- Carries and guides one corner of a slow gantry trolley; half of these wheels are driven.
- Datum: the plane midway between the two rails, y outward.
- Rail: flat steel strip from y = 80 to 110, standing 10 proud of its girder. The axle's centre is 50 above it.
- Axle: 25 diameter with an 8 x 7 x 36 key centred at y = 88. A bearing's inner ring, 33.6 outside, ends at y = 60; the wheel's outer face is held at y = 114.
- The deck above has a slot 120 long from y = 66 to 120, and 78 long further in.
- Load 3 kN; drive force up to 450 N at the rim.
- 72 mm/s, dry hall, twelve a year.

The axle height fixes a 100 mm tread. On the 30 mm strip, 3 kN gives a contact pressure of 0.418 x √(3,000 x 210,000 / (30 x 50)) = 270 MPa, which plain C45 carries unhardened. At twelve a year it is turned from bar and broached; a casting would need a pattern.

The tread runs from y = 79 to 114 and covers the whole strip. One inner flange, 116 mm across and 8 mm thick, guides with 1 mm of play. It reaches 8 mm down a 10 mm strip, so it clears the girder by 2.

Toward the bearing the hub steps from 50 to 33 mm, so that it presses only on the inner ring. Over the keyway, though, a full 33 mm step would keep a skin of only 0.7 mm, and 0.2 mm at the keyway's corners, which the broach would tear beside the bearing. So the step is milled open there, 8 mm wide over its 3 mm length, before broaching; the rest of it still bears on the ring. The drive torque is 450 N x 0.05 m = 22.5 Nm, about 21 MPa on the key's flank.

The part in build123d (millimetres):

```python
"""Wheel, turned about z, which is the brief's y; z = 0 is its datum."""

from build123d import *

GIRDER_W = 50
GAP = 140  # between the girders
GIRDER_Y = (GAP + GIRDER_W) / 2
STRIP_W = 30
WHEEL_D = 100
FLANGE_D = 116
WHEEL_Y = (60, 114)
JOURNAL = 25
SHOULDER = 33
SMALL_KEY = (8, 7, 36, 4)


def block(x, y, z, mode=Mode.ADD):
    with Locations((sum(x) / 2, sum(y) / 2, sum(z) / 2)):
        Box(abs(x[1] - x[0]), abs(y[1] - y[0]), abs(z[1] - z[0]), mode=mode)


def outline(points, radius=0):
    """A polygon whose corners are rounded by radius, or by their own third value."""
    with BuildSketch() as sketch:
        Polygon(*[p[:2] for p in points], align=None)
        for p in points:
            if r := (p[2] if len(p) > 2 else radius):
                fillet(sketch.vertices().sort_by_distance((*p[:2], 0))[0], r)
    return sketch.sketch


def stepped(start, *steps, bore=0, edge=0.5):
    """The half section of a turned piece from its steps (diameter, end), with each outer corner broken."""
    radii = [bore / 2, *(d / 2 for d, _ in steps), bore / 2]
    ends = [start, *(z for _, z in steps)]
    points = [(bore / 2, start + edge), (bore / 2 + edge, start)] if bore else [(0, start)]
    for k, z in enumerate(ends):
        a, b = radii[k : k + 2]
        c = edge if abs(a - b) > edge else 0
        points += ([(a, z)] if k else []) + [(b - c, z), (b, z + c)] if b > a else [(a, z - c), (a - c, z)] + ([(b, z)] if k < len(steps) else [])
    points += [(bore / 2 + edge, ends[-1]), (bore / 2, ends[-1] - edge)] if bore else [(0, ends[-1])]
    return list(dict.fromkeys(points))


def turned(points):
    revolve(Plane.XZ * outline(points), Axis.Z)


def keyway_top(d, key):
    return d / 2 + key[1] - key[3] + 0.3


def keyway(d, z, key):
    block((0, keyway_top(d, key)), (-key[0] / 2, key[0] / 2), z, Mode.SUBTRACT)


flange = GIRDER_Y - STRIP_W / 2 - 1
with BuildPart() as part:
    turned(stepped(WHEEL_Y[0], (SHOULDER, WHEEL_Y[0] + 3), (50, flange - 8), (FLANGE_D, flange), (WHEEL_D, WHEEL_Y[1]), bore=JOURNAL, edge=1))
    block((0, SHOULDER), (-SMALL_KEY[0] / 2, SMALL_KEY[0] / 2), (WHEEL_Y[0], WHEEL_Y[0] + 3), Mode.SUBTRACT)  # opens the step before the keyway is broached
    keyway(JOURNAL, WHEEL_Y, SMALL_KEY)

result = part.part
```
